- Holds the four fixed contacts of a two-pole relay, 250 V AC and 10 A, above its base.
- Axes from the plug's centre: x up from the base's floor, y across, z to the front. Millimetres.
- Base: flat seats at x 7.2, with round holes 1.8 across and 6.7 deep at y ±13, z 4 and 10.5.
- Contact brackets: 0.91 thick, at y ±9.7, back faces at z 6.91 and 13.02. Their 5 wide shoulders rest at x 11.2. Stems are 2.2 wide, 2.6 over barbs, and reach down to x 4.6.
- Wires are welded to the stems up to x 6.8.
- Contacts: 4 across, centred at x 14.3. The moving blades end at x 11.9.
- Cover: inner walls 16 from the centre.
- The brackets are bent in place to set the contact gap, and must not loosen.
- Arcs of one pole must not reach the other.

The block must grip metal firmly next to arcs, so it is moulded in PBT-GF30 V0 with a straight pull along x.

Its deck is 1.8 mm thick, with the top at x 11.2 to carry the shoulders and clear the blades by 0.7 mm. That alone is a short grip for brackets that get bent, so bosses below lengthen the slots to 3.2 mm. They stop at x 8, clear of the welds. Each slot is flared at the top. The barbs bite its ends, and two crush ribs push the stem against the back wall, which fixes the bracket's position.

Two barriers, 1 mm thick, stand between the poles. They rise to x 17.4, about 1 mm past the contacts' edge.

A thin skirt carries the deck on the base without a solid mass of plastic. Four hexagonal pegs, 2.0 mm over their corners, crush in the 1.8 mm holes. They need no screws and tolerate small errors in the holes.

The part in FreeCAD (millimetres):

```python
"""Contact block."""

import math

import FreeCAD as App
import Part
from FreeCAD import Vector

DRAFT = 0.5
RIB_BITE, FLARE = 0.14, 0.6  # a tongue flattens the ribs of its slot by this much; length of the slot's lead-in
SIDES = (1, -1)  # +y and -y, with one pole on each
SIDE = 34.5
WALL = 1.2
SEAT_X = 7.2
RIM = SIDE - 2 * WALL - 0.3
PEG_D, PEG_L, CRUSH = 1.8, 3, 0.2  # hexagonal pegs, whose corners crush in round holes
PEGS = [(side * 13, z) for side in SIDES for z in (4, 10.5)]
DECK_X, DECK_T, DECK_BACK = 11.2, 1.8, 1
BARRIER_Y, BARRIER_X = 4.7, 17.4
BOSS_X = 8  # the slots of the brackets reach down to here
HINGE_X, POLE_Z = 40.9, 5.2  # the edge of the yoke on which the armature rocks
SWING = 2.8  # degrees
ARM_T = 1.52
SHIELD_T = 1
CARRIER_Z = ARM_T + SHIELD_T
POLE_Y, CONTACT_X = 9.7, 14.3
BLADE_T = 0.3
BLADE_Z = CARRIER_Z + 1.5
KINK_X = 26.2
KINK = 1
CONTACT_H = 1
GAP = 0.9  # set by bending the brackets
BRACKET_T = 0.91
STEM_W = 2.2
REST = App.Placement(Vector(0, 0, POLE_Z), App.Rotation(Vector(0, 1, 0), SWING), Vector(HINGE_X, 0, 0))
TIP = App.Placement(Vector(KINK_X, 0, BLADE_T / 2), App.Rotation(Vector(0, 1, 0), KINK)).multVec(
    Vector(CONTACT_X - KINK_X, 0, 0)
)
MOVING_Z = REST.multVec(TIP + Vector(0, 0, BLADE_Z)).z
REACH = BLADE_T / 2 + 2 * CONTACT_H
NC_Z = MOVING_Z + REACH  # faces of the brackets that carry the fixed contacts
NO_Z = MOVING_Z - REACH - GAP
BRACKET_ZS = (NC_Z, NO_Z - BRACKET_T)


def prism(x, points, length):
    """Prism along x on a polygon of (y, z) points."""
    corners = [Vector(x, y, z) for y, z in points]
    return Part.Face(Part.makePolygon(corners + corners[:1])).extrude(Vector(length, 0, 0))


def tapered_box(x, y, z, width, height, length, taper):
    """Box along x, centred on y and standing on z, that narrows by the taper on all four sides."""
    wires = []
    for along in (0, length):
        inset = along * math.tan(math.radians(taper))
        half, low, high = width / 2 - inset, z + inset, z + height - inset
        corners = [
            Vector(x + along, y - half, low),
            Vector(x + along, y + half, low),
            Vector(x + along, y + half, high),
            Vector(x + along, y - half, high),
        ]
        wires.append(Part.makePolygon(corners + corners[:1]))
    return Part.makeLoft(wires, True, True)


def rounded_box(x, y, z, length, width, height, radius):
    """Box from x upwards, centred on y and z, with its edges along x rounded."""
    box = Part.makeBox(length, width, height, Vector(x, y - width / 2, z - height / 2))
    return box.makeFillet(radius, [e for e in box.Edges if e.BoundBox.XLength > length / 2])


def tongue_slots(x, places, width, thickness, depth):
    """Slots for stamped tongues, flared at x. Two ribs crush and hold each tongue on its back wall, at its place."""
    rib, top = RIB_BITE + 0.1, thickness + 0.1
    rib_y = width / 2 - 0.6
    profile = [
        (-width / 2, 0),
        (width / 2, 0),
        (width / 2, top),
        (rib_y + rib, top),
        (rib_y, top - rib),
        (rib_y - rib, top),
        (-rib_y + rib, top),
        (-rib_y, top - rib),
        (-rib_y - rib, top),
        (-width / 2, top),
    ]
    slots = []
    for y, z in places:
        slot = prism(x, [(y + dy, z + dz) for dy, dz in profile], -depth)
        flare = tapered_box(x - FLARE, y, z, width, thickness - RIB_BITE, FLARE, -30)
        slots += [slot, flare]
    return slots


front, under = RIM / 2 - 0.1, DECK_X - DECK_T
depth, middle = front - DECK_BACK, (front + DECK_BACK) / 2
slots = [(side * POLE_Y, z) for side in SIDES for z in BRACKET_ZS]
deck = rounded_box(under, 0, middle, DECK_T, 2 * front, depth, 0.8)

# Skirt, notched in front, with pads and pegs that stand on the base
skirt_h = under - SEAT_X
skirt = rounded_box(SEAT_X, 0, middle, skirt_h, 28.6, depth, 0.8)
skirt = skirt.cut(Part.makeBox(skirt_h, 26, depth - 2.6, Vector(SEAT_X, -13, middle - depth / 2 + 1.3)))
for side in SIDES:
    skirt = skirt.cut(Part.makeBox(skirt_h, 2.4, 4, Vector(SEAT_X, side * BARRIER_Y - 1.2, front - 2)))
parts = [skirt]
peg_r = (PEG_D + CRUSH) / 2
for y, z in PEGS:
    parts.append(Part.makeCylinder(PEG_D / 2 + 0.6, skirt_h, Vector(SEAT_X, y, z), Vector(1, 0, 0)))
    angles = [math.radians(60 * i) for i in range(6)]
    peg = prism(SEAT_X, [(y + peg_r * math.cos(a), z + peg_r * math.sin(a)) for a in angles], -PEG_L)
    tip_edges = [e for e in peg.Edges if abs(e.CenterOfMass.x - (SEAT_X - PEG_L)) < 0.01]
    parts.append(peg.makeChamfer(0.25, tip_edges))

# Barriers between the poles
for side in SIDES:
    parts.append(tapered_box(DECK_X, side * BARRIER_Y, front - 0.1 - 11, 1, 11, BARRIER_X - DECK_X, DRAFT))

# Bosses lengthen the slots of the brackets
for y, z in slots:
    parts.append(rounded_box(BOSS_X, y, z + BRACKET_T / 2, under - BOSS_X, STEM_W + 2.2, BRACKET_T + 2.2, 0.5))

block = deck.multiFuse(parts).removeSplitter()
for slot in tongue_slots(DECK_X, slots, STEM_W, BRACKET_T, DECK_X - BOSS_X):
    block = block.cut(slot)

result = block.removeSplitter()
Part.show(result)
```
